A robot's forearm needs a lid on its left side that keeps out dust and also carries accessories.

Measure x from the elbow axis, y across the forearm, and heights from the cover's seat. Outline, as arcs joined by tangents (x, y, radius; minus is hollow): (390, 0, 32), (385, 132.5, −100), (262, −355, 400), (222, −57, 100), (183, 12.5, 22), then the last four in reverse order, mirrored in y. The casting, 1 mm below the seat with foam between, has M3 threads at (370, ±28.5), (291, ±39.5) and (166, 0).

Below the cover, a motor's end 30 mm across at (252, 0) stands 8 mm high, and cables nearer the wrist 6 mm.

Outside go a 70 × 38 mm plate centred on x = 234, with M3 screws on 60 × 28 mm, and a hose saddle that can sit at x = 354 or 185, with two M3 screws 18 mm apart across the arm. All three places need flat seats in one plane. Users will change these fittings often. 400 a year.

Fittings that are changed often would soon strip threads in plastic, so the outside screws go into eight M3 inserts melted into the cover. I mould it in ABS, with a crown 14 mm high and a 2.5 mm wall. That leaves 3.5 mm over the motor.

Three flat pads rise 2 mm above the crown, which puts every accessory in one plane 16 mm above the seat. The insert holes are 4 mm wide and end in blind bosses, so dust can't enter through them. The bosses reach down to 9 mm above the seat, still 1 mm above the motor's end, and that limits how long an insert can be.

The five fixing screws sit in wells 8.5 mm wide on floors 4 mm thick. A 4.5 mm hole in each floor takes a steel sleeve, so the screw clamps steel and not ABS. Wells and pads all taper outward or inward with the mould's opening, so no slides are needed.

Solid pads would be 4.5 mm thick against the wall's 2.5 mm, so their flat seats would sink as the ABS cools. I hollow each from below, which leaves 2.5 mm under the seat and 2.5 mm inside the pad's edge. The hollow is 64 × 32 mm under the plate and 6 mm wide under the saddle, and the insert bosses stand in it.

The model, in build123d:

```python
"""Left forearm cover."""

import math
from functools import cache
from build123d import *

FOREARM = 390
DRAFT = math.tan(math.radians(1.2))
LIMITER_D = {3: 4.5, 4: 6}  # the steel sleeves that take a cover screw's force
FOREARM_TOP = [(385, 132.5, -100), (262, -355, 400), (222, -57, 100), (183, 12.5, 22)]
FOREARM_SIDE = [(FOREARM, 0, 32), *FOREARM_TOP, *[(x, -z, r) for x, z, r in reversed(FOREARM_TOP)]]
FOREARM_COVER_HIGH, FOREARM_COVER_ROUND, COVER_WALL = 14, 20, 2.5
FOREARM_SCREWS = [(370, 28.5), (370, -28.5), (291, 39.5), (291, -39.5), (166, 0)]
PAD_X, PAD_PITCH, PAD_HIGH = (354, 185), 18, 2
VALVE_X = 234
VALVE_L = 70
VALVE_W = 38
VALVE_PITCH = (60, 28)


def top(z, x=0, y=0): return Plane((x, y, z), (1, 0, 0), (0, 0, 1))


def grid(u, v, x=0, y=0):
    return [(x + i * u / 2, y + j * v / 2) for i, j in ((1, 1), (-1, 1), (-1, -1), (1, -1))]


def spot(plane, u=0, v=0, w=0, turn=0):
    """The plane moved along its own axes, and turned about its normal."""
    return Plane(plane.location * Pos(u, v, w) * Rot(0, 0, turn))


def pair(plane, pitch):
    return [spot(plane, pitch / 2), spot(plane, -pitch / 2)]


def four(plane, u, v):
    return [spot(plane, *p) for p in grid(u, v)]


COVER_SEAT = 4  # thickness of a cover under its screw heads


def outline(arcs, inset=0):
    """The face inside arcs (x, y, radius), taken anticlockwise and joined by their tangents."""
    arcs = [(Vector(x, y), r - inset) for x, y, r in arcs]
    lines = []
    for (a, ra), (b, rb) in zip(arcs, arcs[1:] + arcs[:1]):
        turn = math.atan2((b - a).Y, (b - a).X) - math.acos((ra - rb) / (b - a).length)
        out = Vector(math.cos(turn), math.sin(turn))
        lines.append((a + out * ra, b + out * rb))
    edges = []
    for (start, end), (following, _) in zip(lines, lines[1:] + lines[:1]):
        edges += [Edge.make_line(start, end), Edge.make_tangent_arc(end, (end - start).normalized(), following)]
    return Face(Wire(edges))


def corners(width, height, radius, x=0, y=0):
    """The arcs of a rounded rectangle."""
    return [(x + i * (width / 2 - radius), y + j * (height / 2 - radius), radius) for i, j in ((1, 1), (-1, 1), (-1, -1), (1, -1))]


def polygon(points):
    return Face(Wire.make_polygon(points))


def tapered(plane, arcs, high, inset=0, slope=2 * DRAFT, mode=Mode.ADD):
    """An outline that narrows as it rises from the plane."""
    loft([plane * outline(arcs, inset), plane.offset(high) * outline(arcs, inset + abs(high) * slope)], ruled=True, mode=mode)


def turned(profile, plane=Plane.XY, mode=Mode.ADD):
    """A profile of (radius, height) revolved about the plane's normal."""
    revolve(plane * (Plane.XZ * polygon(profile)), Axis(plane.origin, plane.z_dir), mode=mode)


def boss(plane, d, high, slope=2 * DRAFT, mode=Mode.ADD):
    turned([(0, 0), (d / 2, 0), (d / 2 - abs(high) * slope, high), (0, high)], plane, mode)


def dome(arcs, high, round_over, wall=0, mode=Mode.ADD):
    """A cover's crown: it rises from the outline on a quarter ellipse."""
    turns = [math.radians(a) for a in range(0, 85, 14)]
    rows = [(wall + (round_over - wall) * (1 - math.cos(t)), (high - wall) * math.sin(t) / math.sin(turns[-1])) for t in turns]
    loft([Plane.XY.offset(z) * outline(arcs, inset + z * 2 * DRAFT) for inset, z in rows], mode=mode)


def drilled(spots, d, low, high):
    add([Solid.make_cylinder(d / 2, high - low, s.offset(low)) for s in spots], mode=Mode.SUBTRACT)


def screw_wells(points, d, high):
    for x, y in points:
        boss(top(COVER_SEAT, x, y), d, high, -2 * DRAFT, Mode.SUBTRACT)


def pad(plane, arcs):
    tapered(plane, arcs, -PAD_HIGH - 2, slope=-4 * DRAFT)


def insert_holes(spots):
    for s in spots:
        boss(s, INSERT_D, -INSERT_L - 1.5, DRAFT / 2, Mode.SUBTRACT)


def cover_room(arcs, high, round_over, wall, screws, well_d, inserts, pads):
    with BuildPart() as room:
        dome(arcs, high, round_over, wall)
        for plane, pad_arcs in pads:  # hollowed to the wall's thickness, so that the seats don't sink
            tapered(plane.offset(-wall), pad_arcs, -PAD_HIGH - 1, wall, -2 * DRAFT)
        for x, y in screws:
            boss(top(-1, x, y), well_d + 2 * COVER_WALL - 1, high + 2, -2 * DRAFT, Mode.SUBTRACT)
        for s in inserts:  # blind bosses, so that no hole passes the gasket by
            boss(s, 2 * INSERT_D, -INSERT_L - 3, mode=Mode.SUBTRACT)
    return room.part


CLIP_PAD = [(PAD_PITCH / 2, 0, 5.5), (-PAD_PITCH / 2, 0, 5.5)]
FOREARM_PADS = [spot(top(FOREARM_COVER_HIGH + PAD_HIGH, x), turn=90) for x in PAD_X]
VALVE_PAD = top(FOREARM_COVER_HIGH + PAD_HIGH, VALVE_X)
INSERT_D, INSERT_L = 4, 4


@cache
def forearm_cover_forms(with_valve):
    inserts = [s for plane in FOREARM_PADS for s in pair(plane, PAD_PITCH)] + four(VALVE_PAD, *VALVE_PITCH) * with_valve
    pads = [(plane, CLIP_PAD) for plane in FOREARM_PADS] + [(VALVE_PAD, corners(VALVE_L - 1, VALVE_W - 1, 5))] * with_valve
    with BuildPart() as lump:
        dome(FOREARM_SIDE, FOREARM_COVER_HIGH, FOREARM_COVER_ROUND)
        screw_wells(FOREARM_SCREWS, 8.5, FOREARM_COVER_HIGH)
        drilled([top(0, *p) for p in FOREARM_SCREWS], LIMITER_D[3], 0, COVER_SEAT)
        for plane, arcs in pads:
            pad(plane, arcs)
        insert_holes(inserts)
    return lump.part, cover_room(FOREARM_SIDE, FOREARM_COVER_HIGH, FOREARM_COVER_ROUND, COVER_WALL, FOREARM_SCREWS, 8.5, inserts, pads)


forms = forearm_cover_forms(True)
mirrored = True

with BuildPart() as cover:
    add(forms[0])
    add(forms[1], mode=Mode.SUBTRACT)
    if mirrored:
        mirror(about=Plane.XZ, mode=Mode.REPLACE)

result = cover.part
```
